- Open frame round a hanging garden bell, standing upright on a neck tube of 50.8 mm outside and 41.3 mm bore.
- At the top, inside, an M8 nut (13 mm across flats) is welded on to hold the hook. The shop's drill press cannot reach this face.
- Datum: the inside top. The bell swings about a point 57.5 mm below it. Its mouth, 177.8 mm across, hangs 405 mm below it.
- The bell must swing 25 degrees every way without touching.
- At most 650 mm wide overall.
- Load: 300 N down at the top. The frame sits high on a narrow stand, so weight counts against it.
- Rain and condensation must drain into the neck. 24 a year.

Swing room sets the diameter. At 500 mm outside, the mouth would touch at about 18 degrees; at 558 mm it touches at about 31.

To keep weight off the top I roll flat-oval mild steel tube, 19.05 mm deep and 44.45 mm wide with a 1.9 mm wall. The ring weighs 2.7 kg, where solid bar would be over 10 kg. The 300 N load bends it with 300 × 269 / π = 26 Nm, about 22 MPa.

One section all round suits the rolls. The butt seam goes at the bottom, where the neck bridges it. Beside it, 2.5 degrees round, a 6 mm drain is drilled from outside through the outer wall only, and opens into the neck's bore. The inside face stays unbroken, and its flat takes the nut.

CAD program (CadQuery, mm):

```python
"""Ring. Its origin is its centre, 259.95 mm below the inside top; Z points up. Butt-welded at the bottom and dressed smooth; the neck's saddle bridges the seam."""

import cadquery as cq

ring_d, ring_t, ring_w, ring_r = 558, 19.05, 44.45, 9
ring_wall, vent_d, vent_angle = 1.9, 6, 2.5  # flat-oval tube with a drain into the neck, beside its seam
ring_mid_r = (ring_d - ring_t) / 2

outer = cq.Sketch().rect(ring_t, ring_w).vertices().fillet(ring_r).reset()
inner = (
    cq.Sketch()
    .rect(ring_t - 2 * ring_wall, ring_w - 2 * ring_wall)
    .vertices()
    .fillet(ring_r - ring_wall)
    .reset()
)

profile_plane = cq.Workplane("XY").center(ring_mid_r, 0)
axis = (-ring_mid_r, 0, 0), (-ring_mid_r, 1, 0)
bore = profile_plane.placeSketch(inner).revolve(360, *axis, combine=False)

vent = (
    cq.Workplane("XY", origin=(0, 0, -ring_d / 2))
    .circle(vent_d / 2)
    .extrude(ring_t / 2, both=True)
    .rotate((0, 0, 0), (0, 1, 0), vent_angle)
)

ring = profile_plane.placeSketch(outer).revolve(360, *axis, combine=False).cut(bore).cut(vent)

result = ring
```
